Type plate for a pluggable transceiver: it carries the type, serial number and laser class, and needs a print area of at least 30 × 8 mm. It sits on the flat, plated top of a metal frame, inside an opening in a 0.15 mm sheet sleeve. With x measured back from the module's front and y from its centre, the opening starts as a point at x 17.1, widens to y ±5.5 at x 21 and runs to the rear at x 56.5. The frame has a narrow groove along each side, starting at y ±4.7. Behind x 31.85 the sleeve's edges bend down into these grooves as lips, which pass below the frame's top at y ±5.0. The module slides into a close cage, so nothing may stand above the sleeve or lift at a corner. Case temperature is up to 70 °C. 200,000 a year.

Self-adhesive white polyester suits the temperature and takes fine print. It is cut on a steel-rule die.

The thickness decides whether it survives the cage. At 0.1 mm it stays 0.05 mm below the surface of the 0.15 mm sleeve, so the cage does not rub it.

I make it 34 × 9.6 mm, which leaves room round the 30 × 8 mm of print. Centred at x 37.4 it runs from x 20.4 to 54.4. The corners are rounded to 1.1 mm; that keeps them from lifting and clears the slanted front of the opening. The long edges lie 0.1 mm over the grooves, and 0.7 mm inside the sleeve's edge at x 21. Behind x 31.85 they are only 0.2 mm inside the lips; further over, an edge climbs a lip towards the cage. A steel-rule die may cut the label 0.25 mm too wide, which takes over 0.1 mm of that on each side, and the rest is too little for placing 200,000 labels a year. So 9.6 mm is too wide, and the width must come down to 9 mm. The edges then lie at y ±4.5, on the frame's flat top and 0.5 mm inside the lips, and 0.5 mm is still left on each side of the 8 mm of print.

The part in OpenSCAD (millimetres):

```openscad
// Label.

$fn = 96;

label = [34, 9.6, 0.1];  // the width must come down to 9
label_r = 1.1;

linear_extrude(label[2])
    offset(r = label_r)
        square([label[0] - 2 * label_r, label[1] - 2 * label_r], center = true);
```
